The air store of a small reed instrument is closed by a board that swings 20 degrees about a leather hinge, inside a case opening 361 mm wide that runs from 21 mm above the hinge line to 203 mm below it. Bellows skins are glued to its inner face out to 171 mm either side of centre and 196 mm below the hinge; two springs each pull 10 N on pairs of screw eyes with 5.6 mm threads, 140 mm down at -128, -115, 102 and 115 mm across. Its outer face carries a removable 262 x 98 mm reed board centred 78 mm down, with a 228 x 72 mm pad reaching inward, held by ten 3 mm screws that enter 7.2 mm, plus a turn button 141.5 mm to each side and a nailed 40 mm latch plate at each lower corner. The air reaches 0.9 kPa, and 600 boards are made a year.

The bellows set the outline. At 346 mm wide, and reaching 198 mm below the hinge, the board extends 2 mm beyond the glued skins and still clears the case. I use 9 mm plywood, routed and varnished except on the glue faces; it stays flatter than a solid board of this width.

A 234 x 75 mm window lets the reed pad through with 3 mm to spare at each end and 1.5 mm above and below. Its 4 mm corners suit a router cutter. The wood around it carries the reed board's seal and screws.

Air must not escape along the fasteners, so every pilot is blind. The twelve for the reed board and buttons are 2.1 mm across and 7.5 mm deep, which leaves 1.5 mm of wood. The eyes get 1 mm pilots 6.5 mm deep from inside, and the plate nails get 1 mm pilots 6 mm deep from outside.

The part in FreeCAD (millimetres):

```python
"""Front board."""

from math import atan2, cos, degrees, radians, sin, sqrt, tan

import FreeCAD as App
import Part
from FreeCAD import Vector

PILOT_D = 2.1
NAIL_L = 6
NAIL_PILOT = 1
EYE_BORE = 3
EYE_Z = 5.4
EYE_PILOT = 1
EYE_PILOT_DEPTH = 6.5
BOARD_W, BOARD_H, BOARD_T, BOARD_R = 346, 210, 9, 1.5
BEVEL_W, BEVEL_DEPTH = 8, 2.5
TILT = 2.5  # a shut board stands further out at its free edge
MARGIN, HINGE_GAP = 12, 14.7  # board beyond the hinge line, gap to the partition
FREE_EDGE = MARGIN - BOARD_H
PLATE_NAILS = [(4.5, 4.5), (4.5, 36), (36, 4.5)]
V_WIRE = 2.2
V_COIL_R = 5.5
V_TURNS = 16
V_PITCH = 2.3
V_X = 115
V_COIL_Y = -40
V_FOOT_Y = -140
EYES_X = (6, 19)
REED_BOARD_Y = -78
BOARD_SCREWS = [(x, y) for x in (-114, 0, 114) for y in (-44, 44)] + [(x, y) for x in (-125, 125) for y in (-33.5, 33.5)]
BOARD_PILOT_DEPTH = 7.5
WINDOW_W = 234
WINDOW_H = 75
WINDOW_R = 4
BUTTON_X = 141.5


def gap(y):
    """The room between partition and shut board, at y from the hinge line."""
    return HINGE_GAP - 2 * y * tan(radians(TILT / 2))


FRONT_PILOTS = [(x, REED_BOARD_Y + y) for x, y in BOARD_SCREWS + [(-BUTTON_X, 0), (BUTTON_X, 0)]]


def pins(points, diameter, depth, z=0):
    """Upright cylinders that start at height z."""
    return [Part.makeCylinder(diameter / 2, depth, Vector(x, y, z)) for x, y in points]


def moving_board():
    nails = [
        (way * (BOARD_W / 2 - BOARD_R - x), FREE_EDGE + BOARD_R + y)
        for way in (-1, 1)
        for x, y in PLATE_NAILS
    ]
    profile = Part.makePolygon([
        Vector(-BOARD_W, MARGIN - BEVEL_W, BOARD_T),
        Vector(-BOARD_W, MARGIN, BOARD_T - BEVEL_DEPTH),
        Vector(-BOARD_W, MARGIN, BOARD_T),
        Vector(-BOARD_W, MARGIN - BEVEL_W, BOARD_T),
    ])
    bevel = Part.Face(profile).extrude(Vector(2 * BOARD_W, 0, 0))
    board = Part.makeBox(BOARD_W, BOARD_H, BOARD_T, Vector(-BOARD_W / 2, FREE_EDGE, 0))
    # all edges but those of the bottom face
    edges = [e for e in board.Edges if e.BoundBox.ZMax > BOARD_T / 2]
    board = board.makeFillet(BOARD_R, edges)
    return board.cut(bevel).cut(pins(nails, NAIL_PILOT, NAIL_L, BOARD_T - NAIL_L))


V_FOOT_Z = EYE_Z + (EYE_BORE - V_WIRE) / 2  # the foot pulls on the crown of its eyes
V_REACH, V_HALF = V_COIL_Y - V_FOOT_Y, gap(V_FOOT_Y) / 2 - V_FOOT_Z
V_LEG = sqrt(V_REACH**2 + V_HALF**2 - V_COIL_R**2)
V_SPREAD = degrees(atan2(V_HALF, V_REACH) + atan2(V_COIL_R, V_LEG))  # half the angle between the legs
V_WRAP = 360 * V_TURNS + 180 + 2 * V_SPREAD  # the legs cross, so that the swelling reservoir winds the coil tighter
V_WIDTH = V_PITCH * V_WRAP / 360
EYE_Y = V_FOOT_Y / cos(radians(TILT / 2)) + V_FOOT_Z * sin(radians(TILT / 2))  # measured along the tilted board
FRONT_EYES = [(spring_x - V_WIDTH / 2 + x, EYE_Y) for spring_x in (-V_X, V_X) for x in EYES_X]

window = Part.makeBox(WINDOW_W, WINDOW_H, BOARD_T, Vector(-WINDOW_W / 2, REED_BOARD_Y - WINDOW_H / 2, 0))
window = window.makeFillet(WINDOW_R, [e for e in window.Edges if e.BoundBox.ZLength > BOARD_T / 2])

board = moving_board().cut(window)
board = board.cut(pins(FRONT_PILOTS, PILOT_D, BOARD_PILOT_DEPTH, BOARD_T - BOARD_PILOT_DEPTH))

# pilots for the spring's eyes, from the inner face
eye_pilots = pins(FRONT_EYES, EYE_PILOT, EYE_PILOT_DEPTH)

result = board.cut(eye_pilots)
Part.show(result)
```
